Above one pair of check valves, a chemical pump's body has a service opening that needs a removable closure, 500 a year. Measured down from its mouth, the opening has a recess 47 mm in diameter and 2 mm deep, an M42 x 2 thread to 18 mm, and a plain 40 mm bore to a ledge at 22 mm, where a PTFE seal band of 40 x 37 mm, 4 mm long, has to be spread by 0.2 mm across its wall. A valve cage ends 21.7 mm down and must be kept in place. Acids press on the closure over 40 mm diameter with up to 4.1 bar, which is 515 N, or with 2 bar at 100 °C, and no metal may touch them.

This plug closes the bore, spreads the seal band and keeps the cage down. PTFE withstands hot acids, and the plug is turned from bar.

Its nose is 37.4 mm in diameter. That leaves a gap of 1.3 mm for the band's 1.5 mm wall, so the grip comes from the diameters and not from the thread's tightness. The tip narrows to 36.6 mm to enter the 37 mm band.

The 46 mm head seats on the recess's floor and ends flush with the mouth. From there the tip reaches 21.7 mm down: it meets the cage and stays 0.3 mm off the ledge, so the head can seat.

About 10 mm of full thread carries the 515 N. With half of the root cylinder counted as tooth, the shear is 515 / (π x 39.2 x 10 x 0.5) = 0.8 MPa, low enough for a plastic that creeps.

Four 4 mm holes take a pin spanner. They are 12 mm deep, so each pin bears on 48 mm² of soft PTFE.

The part in build123d (millimetres):

```python
"""Valve plug."""

from build123d import *

M42 = (42, 2)
RELIEF = 1.6  # pitches
SEAL_T, SEAL_L, SEAL_GRIP, SEAL_ROOM = 1.5, 4, 0.2, 0.3
PLUG_D, PLUG_HEAD, PLUG_L = 46, 2, 22  # depths
PIN_D, PLUG_PINS, PLUG_PIN_H = 4, 23, 12  # for a pin spanner


def turned(*corners):
    """A round piece about Z from the corners (diameter, z) or (diameter, z, fillet) of its section."""
    with BuildPart() as piece:
        with BuildSketch(Plane.XZ) as half:
            Polygon(*[(c[0] / 2, c[1]) for c in corners], align=None)
            for d, z, r in (c for c in corners if len(c) == 3):
                fillet(half.vertices().sort_by_distance((d / 2, z, 0))[0], r)
        revolve(axis=Axis.Z)
    return piece.part


def stud(thread, tip, shoulder, nose=0):
    """Corners of an outside thread, z rising: a plain nose, a lead-in chamfer, and a relief at the shoulder."""
    d, pitch = thread
    way, root = (1 if shoulder > tip else -1), d - 1.4 * pitch
    start, relief = tip + way * nose, shoulder - way * RELIEF * pitch
    corners = [(root, start), (d, start + way * 0.4 * pitch), (d, relief), (root, relief), (root, shoulder)]
    return ([(root, tip)] * bool(nose) + corners)[::way]


def sealed_stud(thread, bore, floor, shoulder):
    """Corners of an outside thread whose nose spreads a seal band on the floor of its socket, z rising."""
    nose, tip, root = thread[0] - thread[1] - 2 * (SEAL_T - SEAL_GRIP), floor + SEAL_ROOM, floor + SEAL_L + SEAL_ROOM
    return [(bore, tip), (nose - 0.8, tip), (nose, tip + 1), (nose, root), *stud(thread, root, shoulder, nose=thread[1])]


def plug_end(bore):
    """Corners of what screws into a valve bore."""
    return [*sealed_stud(M42, bore, -PLUG_L, -PLUG_HEAD), (PLUG_D, -PLUG_HEAD)]


with BuildPart() as plug:
    add(turned(*plug_end(0), (PLUG_D, -0.6), (PLUG_D - 1.2, 0), (0, 0)))
    with PolarLocations(PLUG_PINS / 2, 4):
        Hole(PIN_D / 2, PLUG_PIN_H)

result = plug.part
```
